Between the copper winding and the steel stack of a servo motor we need an insulating layer. The stack is 72 mm long with a bore of 43 mm. At each end sits an insulating cup whose 43 mm bore continues the stack's; it starts 2.8 mm inside the stack's end and finishes 0.9 mm outside it. The layer must overlap both cups so that no straight path to the steel is left.

The winding works from a 340 V supply and wants every tenth of a millimetre: leave it at least 42 mm. Nearly all its heat, up to 65 W, leaves through this layer. A thermostat cuts the current at 125 °C. The layer is bonded in and later potted, and passes the winding's torque, up to 3 N m, to the stack. One per motor, 1,200 motors a year.

A plain tube does the job, cut to length from spiral-wound PET film tube, with no tool of its own.

The wall is 0.25 mm. At 340 V that is 1.4 kV/mm, against tens of kV/mm for the film. A thicker wall would cost copper and hold heat: at 0.2 W/m K, 65 W already drops about 8 K across it.

Outside it measures 42.9 mm, which leaves a thin bond line in the 43 mm bore; inside it leaves 42.4 mm for the winding. At 74.8 mm long it passes right through both cups, overlaps each by 3.7 mm and stands 0.5 mm out.

PET is good for about 130 °C, so there is little in hand above the thermostat's setting. Peak torque puts 140 N on about 9,700 mm² of bond, under 0.02 MPa.

The part in CadQuery (millimetres):

```python
"""Stator liner."""

import cadquery as cq

LAM_T = 0.5
LAM_COUNT = 132
END_LAM_COUNT = 6
END_PACK = LAM_T * END_LAM_COUNT
STACK_L = LAM_T * LAM_COUNT + 2 * END_PACK
LINER_OD, LINER_T, LINER_OUT = 42.9, 0.25, 1.4  # it laps each end insulator by 3.7 and stands 0.5 out of it
LINER_ID, LINER_L = LINER_OD - 2 * LINER_T, STACK_L + 2 * LINER_OUT

result = cq.Workplane("XY").circle(LINER_OD / 2).circle(LINER_ID / 2).extrude(LINER_L)
```
